The sheet cover of a lift column needs holding at its top, well in front of the back plate. Two of these do it in each unit, so 80 a year.

From the back plate's front face to the cover's inner face is 93.5 mm. Both have a 6.6 mm hole on the same axis, 129 mm from the column's centre line. The servo motor between the two is 80 mm wide, so there is plenty of room around.

The cover weighs about 5.3 kg. Assume the upper pair may have to carry all of it, 26 N each and taken as 30 N, at the front end. The cover is taken off for service from outside, while the rear joint stays put. Some acid mist gets inside.

It is a distance piece with a joint at each end, so a plain round bar will do. I take 14 mm 6061, faced to 93.5 mm on a lathe and tapped M6, 13 deep, at both ends. The rear screw comes through the back plate and stays; the front one comes out with the cover. A round bar has nothing to keep it from turning, and no spanner reaches it under the cover, so a tight front screw could unscrew it from the rear one. I therefore fit the rear screw with medium threadlocker and 8 N m, and the front one with grease, no threadlocker and only 4 N m. Undoing the front one then puts about 4 N m on the bar at most, while the rear joint holds about 80% of its 8 N m, or 6.4 N m, before the threadlocker adds anything. Soft-jawed pliers hold the bar while the rear screw is tightened, before the cover goes on.

The load is small: 30 N × 93.5 mm = 2.8 N m, and at the tapped section of about 260 mm³ that is 11 MPa. The 14 mm diameter is there for the end faces, which leave 3.5 mm of metal around the thread inside their chamfers and seat the pillar square. The ends have 0.5 mm chamfers. Anodising protects it from the mist.

The part in build123d (millimetres):

```python
"""Cover pillar. Its axis is z and its middle is the origin; in the column it lies level, with +z toward the back plate."""

from build123d import *

PITCH = {3: 0.5, 4: 0.7, 5: 0.8, 6: 1, 8: 1.25, 10: 1.5, 12: 1, 20: 1.5}  # M12 and M20 are fine threads
LEAD_IN = 0.5
COVER_T = 1.5
PILLAR_D = 14
BACK_Y = 95
PILLAR_L = BACK_Y - COVER_T
CENTRE = [(0, 0)]
CUT = Mode.SUBTRACT
WAYS = {"+X": (1, 0, 0), "-X": (-1, 0, 0), "+Y": (0, 1, 0), "-Y": (0, -1, 0), "+Z": (0, 0, 1), "-Z": (0, 0, -1)}
HANGING = (Align.CENTER, Align.CENTER, Align.MAX)


def on(face, level, spots):
    """Places on the face that looks that way at that level, z outward. A spot is the other two coordinates, in the order x, y, z."""
    k = "XYZ".index(face[1])
    across = (0, 1, 0) if k == 0 else (1, 0, 0)
    return [Plane((*spot[:k], level, *spot[k:]), across, WAYS[face]).location for spot in spots]


def outline(*points, mode=Mode.ADD):
    """Sketches a polygon; a third number rounds that corner."""
    if sum(a[0] * b[1] - a[1] * b[0] for a, b in zip(points, points[1:] + points[:1])) < 0:
        points = points[::-1]
    face = Face(Wire.make_polygon([p[:2] for p in points]))
    for x, y, radius in (p for p in points if len(p) == 3):
        face = face.fillet_2d(radius, [face.vertices().sort_by_distance((x, y, 0))[0]])
    add(face, mode=mode)


def boss(face, level, spots, d, length, mode=Mode.ADD):
    """Cylinders that end at that level."""
    with Locations(*on(face, level, spots)):
        Cylinder(d / 2, length, align=HANGING, mode=mode)


def turned(*profile, mode=Mode.ADD):
    """Revolves (diameter, z) points about z."""
    with BuildSketch(Plane.XZ) as half:
        outline(*((p[0] / 2, *p[1:]) for p in profile))
    revolve(half.sketch, Axis.Z, mode=mode)


def shaft(start, *steps, edge=LEAD_IN):
    """A stepped shaft along z with chamfered ends; a step is its diameter and where it ends."""
    profile, z = [], start
    for d, end in steps:
        profile += [(d, z), (d, end)]
        z = end
    first, last = steps[0][0], steps[-1][0]
    turned((0, start), (first - 2 * edge, start), (first, start + edge), *profile[1:-1], (last, z - edge), (last - 2 * edge, z), (0, z))


def hole(face, level, spots, d, depth, kind="drilled", through=True, mouth=0):
    """Holes into a face: drilled, flat (counterbore), seat (H7), tapped, or fine (tapped for a sensor). mouth: the diameter of a 90 degree countersink."""
    boss(face, level, spots, d, depth, CUT)
    if kind == "tapped" and not through:
        boss(face, level, spots, d - PITCH[d], depth + 3 * PITCH[d], CUT)
    if mouth:
        with Locations(*on(face, level, spots)):
            Cone(d / 2, mouth / 2, (mouth - d) / 2, align=HANGING, mode=CUT)


def tapped(face, level, spots, size, depth, through=False):
    hole(face, level, spots, size, depth, "tapped", through)


length = PILLAR_L
d = PILLAR_D
thread = 6
depth = 13

with BuildPart() as rod:
    shaft(-length / 2, (d, length / 2))
    if thread:
        tapped("+Z", length / 2, CENTRE, thread, depth)  # rear screw: medium threadlocker, 8 N m
        tapped("-Z", -length / 2, CENTRE, thread, depth)  # front screw: grease, 4 N m

result = rod.part
```
